An 11.5 kg battery slides in and out of a robot's front bay by hand. It needs two rails to stand on, and this is the rail.

Measure from the floor plate's upper face and, lengthwise, from the battery's middle. The pack is 190 mm long and 210 mm wide. It leaves forward through an opening whose lower edge is 19 mm above the floor plate. Sensor leads lie under the pack, up to 19 mm high, between the rails. The bay runs from 98 mm behind the middle to 95 mm ahead of it. Slots of 30.5 x 6.5 mm wait in the 6 mm floor plate, 60 mm ahead of and behind the middle, on lines 70 mm to each side of the centreline.

Allow for jolts of 3 g, or about 170 N on each rail. The frame is mild steel, welded, then painted. 400 rails a year.

The rail's height follows from the opening. At 21 mm the pack's underside passes 2 mm above the sill, and the leads beneath stay free.

A plate of 6 mm S235 standing on edge is enough, since 170 N along a 180 mm rail hardly loads it. It fits the floor's slots, and can be welded and painted with the frame. A folded channel would give a wider track, but needs bending and brings nothing else here.

At 180 mm the rail carries nearly the whole pack, and ends 8 mm from the bay's rear wall and 5 mm from the front one. Two tabs, 30 mm long and 5 mm high, drop into the slots and set the rail's place and direction before welding.

Both upper corners are cut off by 3 mm, so that the pack's edge rides up on entry and doesn't catch. Tabs, corners and outline all come from one laser cut.

CAD program (FreeCAD, mm):

```python
"""Battery runner."""

import FreeCAD as App
import Part
from FreeCAD import Vector

FLOOR_Z, FRAME_T = 25, 6
FLOOR_TOP = FLOOR_Z + FRAME_T
TAB_L = 30
TAB_H = 5
RUNNER_TABS = (-60, 60)
RUNNER_L = 180
RUNNER_H = 21
BATTERY_Z = FLOOR_TOP + RUNNER_H


def make_web(start, end, top, tabs):
    """An upright plate with tabs that stand in the slots of the floor; it lies flat, with y its height over the floor."""
    plate = Part.makeBox(end - start, top - FLOOR_TOP, FRAME_T, Vector(start, 0, -FRAME_T / 2))
    tab_boxes = [
        Part.makeBox(TAB_L, 2 * TAB_H, FRAME_T, Vector(x - TAB_L / 2, -TAB_H, -FRAME_T / 2))
        for x in tabs
    ]
    return plate.multiFuse(tab_boxes).removeSplitter()


runner = make_web(-RUNNER_L / 2, RUNNER_L / 2, BATTERY_Z, RUNNER_TABS)
top_corners = [
    e for e in runner.Edges
    if abs(e.Length - FRAME_T) < 1e-6 and abs(e.CenterOfMass.y - RUNNER_H) < 1e-6
]
runner = runner.makeChamfer(3, top_corners)

result = runner
Part.show(result)
```
